Two air bottles stand side by side on our tracked carrier and need steadying near the top of their plastic boots. Please design the piece that does it, one a year.

The datum is the axis of a 30 × 30 steel post, whose top carries your piece. x runs rearward and y to the right. The boots are 177 across, with centres at x = 70, y = ±93. The bottles must come out to the rear. A separate bar, drawn toward the post by a screw, presses them forward. Together they weigh 22 kg, and the carrier jolts over thresholds.

The piece also carries an air receiver, 88 across, at (-65, -55), with two M6 threads 30 apart along y. A radio, 94 × 28 with its long side along x, sits at (-87, 45) with two M4 threads 30 apart along x. Both stand on top and are screwed from below.

To the left a switch box reaches from below your piece to above it. Its nearest upright edge is at (1, -160).

Everything asked for lies in one plane, so a single 6 mm plate does it. It is laser-cut from S235, which welds to the post, and the screw holes are drilled.

Two half-round pockets of 89 radius take the boots. The plate stops at the bottles' centre line, so nothing lies behind them and they slide out to the rear. The bar then seats them in the pockets. Slim horns, 6 wide, run round the outer sides; the left one passes the switch box's edge by 1.2, so it can't grow outward. Between the bottles a web of 8 remains, in the gap of 9 that the boots leave. So the boots have 0.5 of play all round. Pockets of 88.5 radius would give them none, and moulded ones that come out slightly large would bind on web and horns.

Toward the front the plate runs on as a shelf for receiver and radio, with 6.6 and 4.5 clearance holes. The receiver stands just over 7 clear of the nearer boot, once the bar has seated it.

The model, in FreeCAD:

```python
"""Bottle yoke. The post's axis is at x = 465, y = -95; z = 0 is the underside, which lies on the post's top."""

import FreeCAD as App
import Part
from FreeCAD import Vector

CLEAR = {3: 3.4, 4: 4.5, 5: 5.5, 6: 6.6, 8: 9, 10: 11, 12: 13.5}  # clearance holes, ISO 273

BOTTLE_D = 171
BOTTLES = [(535, -188), (535, -2)]
RECEIVER_AT = (400, -150)
RADIO_AT = (378, -50)
BOOT_R = BOTTLE_D / 2 + 3
POCKET_R = BOOT_R + 0.5  # play for moulded boots that come out slightly large
UNIT_BOLTS = [(0, -15), (0, 15)]
THICKNESS = 6


def rods(d, starts, length):
    return [Part.makeCylinder(d / 2, length, Vector(x, y, 0)) for x, y in starts]


def shift(points, dx, dy):
    return [(x + dx, y + dy) for x, y in points]


plate = Part.makeBox(300, 180, THICKNESS, Vector(325, -200, 0))
plate = plate.makeFillet(10, [e for e in plate.Edges if e.BoundBox.ZLength > THICKNESS / 2])
p = plate.multiFuse(rods(2 * (BOOT_R + 6.5), BOTTLES, THICKNESS))

for pocket in rods(2 * POCKET_R, BOTTLES, THICKNESS):
    p = p.cut(pocket)
p = p.cut(Part.makeBox(700 - BOTTLES[0][0], 600, THICKNESS, Vector(BOTTLES[0][0], -300, 0)))

holes = rods(CLEAR[6], shift(UNIT_BOLTS, *RECEIVER_AT), THICKNESS)
holes += rods(CLEAR[4], [(RADIO_AT[0] + y, RADIO_AT[1]) for _, y in UNIT_BOLTS], THICKNESS)
for hole in holes:
    p = p.cut(hole)

result = p.removeSplitter()
Part.show(result)
```
